The fixed centre of a flat outer-rotor motor, 300 a year. Sizes are in mm; heights count from its lower end, angles from +x.

A ball bearing, 78 across and 10 wide, enters from below, top at 17; a 64 rotor flange turns above it. A core of 90 bore sits outside, top at 10.8, with a round 3.8 key centred at radius 45.3, 90°. Above the core, insulating film wraps a 96 diameter.

The customer's flat bracket lies at 20 and needs M4 on an 84 circle, every 30° from 15°. Four M4 x 22 screws, every 90° from 60° on that circle, come up to 18.3 and hold the bearing by a retainer, whose nose, 77.94 across, enters the seat from below up to 7. At radius 45, a 1.2 board (0°, -60°) and a 1.6 clip (-90°) rest at 17 on tabs 8 wide, under M3 x 5 screws with 7 x 1 heads.

It carries 4.1 N m and 50 N at 90 °C.

Bearing and core must share one axis, so I turn both seats in one chucking from 6061-T6, which also leads heat to the bracket. The bearing seat is 78.01 and ends at a lip 3 mm thick with a 72 mm bore, 4 mm clear of the rotor flange. The core seat is 89.88, leaving 0.06 mm a side for glue, and a 4 mm round keyway takes the key.

Three pockets, 3 mm deep and open outward, keep board and clip under the bracket. The clip with its screw head is 2.6 mm high, so 0.4 mm remains.

The bracket's threads are 8 mm deep. The four bearing screws pass 4.2 mm holes for the first 9 mm and grip in the thread above. Between those holes and the bearing seat only 42 - 2.1 - 39 = 0.9 mm of metal is left, and toward the core 44.94 - 44.1 = 0.84 mm. The given circle, bearing and core allow no more. At the lower end the 0.5 mm lead-in chamfers of the two seats thin these walls to 0.4 and 0.34 mm.

CAD program (CadQuery, mm):

```python
"""Stator hub, its lower end at z = 0.

MOTOR_H, BEARING_TOP, CORE_TOP, CORE_Z and STATOR_Z count from the motor's back face, 10.7 below that end.
"""

import math
import cadquery as cq

MOTOR_H = 30.7
EDGE, LEAD_IN = 0.3, 0.5  # chamfers
M3_CORE = 2.5
M4_CORE = 3.3
M4_CLEAR = 4.2
MOUTH = 0.3  # a thread's mouth is countersunk so much wider
BEARING_OD = 78
BEARING_TOP = MOTOR_H - 3
SHEET = 0.35
SHEETS = 28
STACK, CORE_TOP = SHEET * SHEETS, 21.5
CORE_Z = CORE_TOP - STACK
STACK_SPARE = 1  # varnish and the sheet's tolerance may make the stack so much higher; it grows downward
CORE_BORE = 90
KEY_D = 4
KEY_R = 45.3
KEY_ANGLE = 90
STATOR_D, LIP_D, STATOR_Z = 96, 72, CORE_Z - STACK_SPARE
CORE_SEAT_D = CORE_BORE - 0.12  # bond line
OUTER_SEAT_D = BEARING_OD + 0.01  # H7
MOUNT_PCD, MOUNT_HOLES, MOUNT_FIRST, MOUNT_THREAD, MOUNT_DRILL = 84, 12, 15, 8, 10.5
RETAINER_SCREWS, RETAINER_FIRST, RETAINER_THREAD = 4, 60, 11
POCKET_ANGLES, POCKET_R, POCKET_W, POCKET_DEPTH, POCKET_THREAD, POCKET_DRILL = (0, -60, -90), 45, 9.5, 3, 4.6, 5.4


def turned(x, y, angle):
    """The point x, y turned about the axis."""
    c, s = math.cos(math.radians(angle)), math.sin(math.radians(angle))
    return x * c - y * s, x * s + y * c


def half_section(corners):
    """The section to revolve about z, from corners (diameter, z)."""
    return cq.Workplane("XZ").polyline([(d / 2, z) for d, z in corners]).close()


top, shoulder, lip = MOTOR_H - STATOR_Z, CORE_TOP - STATOR_Z, BEARING_TOP - STATOR_Z
hub = (
    half_section([(OUTER_SEAT_D, 0), (CORE_SEAT_D, 0), (CORE_SEAT_D, shoulder), (STATOR_D, shoulder), (STATOR_D, top),
                  (LIP_D, top), (LIP_D, lip), (OUTER_SEAT_D, lip)])
    .revolve(360, (0, 0, 0), (0, 1, 0))
    .faces("<Z").chamfer(LEAD_IN)
    .edges("%CIRCLE").edges(cq.selectors.RadiusNthSelector(-1)).chamfer(EDGE)
    .faces(">Z").edges("%CIRCLE").edges(cq.selectors.RadiusNthSelector(0)).chamfer(EDGE)
)

for angle in POCKET_ANGLES:  # pockets that keep board and clip under the mounting face
    hub = hub.cut(
        cq.Workplane("XY", origin=(0, 0, top))
        .center(*turned(POCKET_R + POCKET_W / 2, 0, angle))
        .slot2D(2 * POCKET_W, POCKET_W, angle)
        .extrude(-POCKET_DEPTH)
    )
pocket_screws = [turned(POCKET_R, 0, angle) for angle in POCKET_ANGLES]
hub = (
    hub.copyWorkplane(cq.Workplane("XY", origin=(0, 0, top - POCKET_DEPTH)))
    .pushPoints(pocket_screws).cskHole(3, 3 + MOUTH, 90, POCKET_THREAD)
    .pushPoints(pocket_screws).hole(M3_CORE, POCKET_DRILL)
)

hub = (
    hub.copyWorkplane(cq.Workplane("XY", origin=(0, 0, top)))
    # M4, for the machine's bracket
    .polarArray(MOUNT_PCD / 2, MOUNT_FIRST, 360, MOUNT_HOLES).cskHole(4, 4 + MOUTH, 90, MOUNT_THREAD)
    .polarArray(MOUNT_PCD / 2, MOUNT_FIRST, 360, MOUNT_HOLES).hole(M4_CORE, MOUNT_DRILL)
    # M4, for the retainer
    .polarArray(MOUNT_PCD / 2, RETAINER_FIRST, 360, RETAINER_SCREWS).cskHole(4, 4 + MOUTH, 90, top)
)
hub = hub.cut(
    cq.Workplane("XY")
    .polarArray(MOUNT_PCD / 2, RETAINER_FIRST, 360, RETAINER_SCREWS)
    .circle(M4_CLEAR / 2)
    .extrude(top - RETAINER_THREAD)
)

# keyway
hub = hub.cut(cq.Workplane("XY").moveTo(*turned(KEY_R, 0, KEY_ANGLE)).circle(KEY_D / 2).extrude(shoulder))

result = hub
```
